- Closes the front of a robot arm's spring balancer, takes the springs' thrust and guides the pull rod. 400 a year.
- Datum: the can's front face. Its flange is 278 mm square with 62 mm corner radii. It has a 260 mm bore, 8 deep, and four M16 threads on a 304 mm circle, at the corners.
- Three nested coil springs press on the cap's inner side, in the plane of the datum. The largest is 242 mm across. Together they push outwards with up to 37 kN.
- A 45 mm rod slides through the middle. Its bush is 55 mm outside and 35 long, with a 70 mm flange inside the can. A 55 x 7 mm wiper goes in from outside.
- The rod's eye comes within 79 mm of the datum.
- Dusty air; the load cycles with every lift.

Only the four corner screws hold the cap against the springs, so it works as a plate in bending. Across its middle the moment is about 920 N m. A 26 mm plate, less the rod's bore, sees some 37 MPa, which ductile iron bears through many cycles.

Bush and wiper need 42 mm of bore. I raise only the middle to 44 mm, as a cone, and leave the rest thin. That also stays well short of the eye.

The shape is a plain sand casting with drafted sides. Face, bore and holes are milled. A ring 259.9 mm across and 6 deep centres the cap in the can. Its 246 mm inside also keeps the largest spring in place, with 2 mm round it. The corner holes are 17.5 mm, with spot faces 2 mm deep, so the M16 heads sit on flat metal.

One hazard stands. Even with the arm upright the springs are squeezed by over 100 mm and push with about 13 kN, so they throw the cap off when the last threads let go. A plain cap would give no warning of this, so I cast one on, in raised letters 10 mm high and 1 mm proud: "SPRINGS UNDER LOAD" along one side of the flange, "DO NOT UNDO SCREWS" along the opposite one. They stand on the flat between cone and edge, in line with the screws, and paint doesn't hide them. For service, a split collar between cap and eye must hold the springs before the screws come out.

The model, in CadQuery:

```python
"""Balancer cap."""

import math
import cadquery as cq

CLEARANCE = {3: 3.4, 4: 4.5, 5: 5.5, 6: 6.6, 8: 9, 10: 11, 12: 13.5, 16: 17.5, 20: 22}
LEAD_IN = 0.5
DRAFT = 1.5
SPOT = 2  # depth of a spot face in a casting
CAN_SQUARE = 278
CAP_T = 24
CAP_BOSS = 44
CAP_RING = (304, 4, 16)  # pcd, count, screw
CAP_SEAT, CAP_SPIGOT = 55, (259.9, 246, 6)
WARNING = {120: "SPRINGS UNDER LOAD", -120: "DO NOT UNDO SCREWS"}  # cast on the flange, at these x; it reads upright with x upward
LETTER_H, LETTER_PITCH, LETTER_STROKE, LETTER_OUT = 10, 8, 1.6, 1
# The corners of each letter's strokes: column 0 to 2, then row 0 to 4
LETTERS = {" ": [], "A": ["00 04 24 20", "02 22"], "C": ["24 04 00 20"], "D": ["00 04 14 23 21 10 00"], "E": ["24 04 00 20", "02 12"],
           "G": ["24 04 00 20 22 12"], "I": ["10 14"], "L": ["04 00 20"], "N": ["00 04 20 24"], "O": ["00 04 24 20 00"],
           "P": ["00 04 24 22 02"], "R": ["00 04 24 22 02", "12 20"], "S": ["24 04 02 22 20 00"], "T": ["04 24", "14 10"],
           "U": ["04 00 20 24"], "W": ["04 00 12 20 24"]}


def lettering(words):
    """Block letters of straight strokes, centred on the origin."""
    step = (LETTER_H - LETTER_STROKE) / 4
    sketch = cq.Sketch()
    for k, letter in enumerate(words):
        middle = (k - (len(words) - 1) / 2) * LETTER_PITCH
        for line in LETTERS[letter]:
            corners = [(middle + (int(column) - 1) * step, (int(row) - 2) * step) for column, row in line.split()]
            for (u, v), (s, t) in zip(corners, corners[1:]):
                sketch = sketch.push([((u + s) / 2, (v + t) / 2)]).rect(
                    math.hypot(s - u, t - v) + LETTER_STROKE, LETTER_STROKE, math.degrees(math.atan2(t - v, s - u))
                )
    return sketch.reset().clean()


# A cast flange: drafted, with its far edge rounded
flange = cq.Sketch().rect(CAN_SQUARE, CAN_SQUARE).vertices().fillet(62).reset()
cap = (
    cq.Workplane("XY")
    .placeSketch(flange)
    .extrude(CAP_T + SPOT, taper=DRAFT)
    .faces(">Z")
    .edges()
    .fillet(4)
)

boss = (
    cq.Workplane("XZ")
    .polyline([(0, CAP_T), (110, CAP_T), (50, CAP_BOSS), (0, CAP_BOSS)])
    .close()
    .revolve(360, (0, 0, 0), (0, 1, 0))
    .faces(">Z")
    .edges()
    .fillet(10)
)
cap = cap.union(boss)

for x, words in WARNING.items():  # rooted in the flange
    plane = cq.Plane(origin=(x, 0, CAP_T), xDir=(0, -1, 0), normal=(0, 0, 1))
    cap = cap.union(cq.Workplane(plane).placeSketch(lettering(words)).extrude(SPOT + LETTER_OUT))

spigot_d, spigot_bore, spigot_l = CAP_SPIGOT
cap = cap.union(cq.Workplane("XY").circle(spigot_d / 2).circle(spigot_bore / 2).extrude(-spigot_l))

r = CAP_SEAT / 2
seat = (
    cq.Workplane("XZ")
    .polyline([(0, 0), (r + LEAD_IN, 0), (r, LEAD_IN), (r, CAP_BOSS), (0, CAP_BOSS)])
    .close()
    .revolve(360, (0, 0, 0), (0, 1, 0))
)
cap = cap.cut(seat)

# The ring of screws straddles the x axis
pcd, count, screw = CAP_RING
cap = (
    cap.copyWorkplane(cq.Workplane("XY", origin=(0, 0, CAP_T + SPOT)))
    .polarArray(pcd / 2, 180 / count, 360, count)
    .cboreHole(CLEARANCE[screw], 28, SPOT)
)

result = cap
```
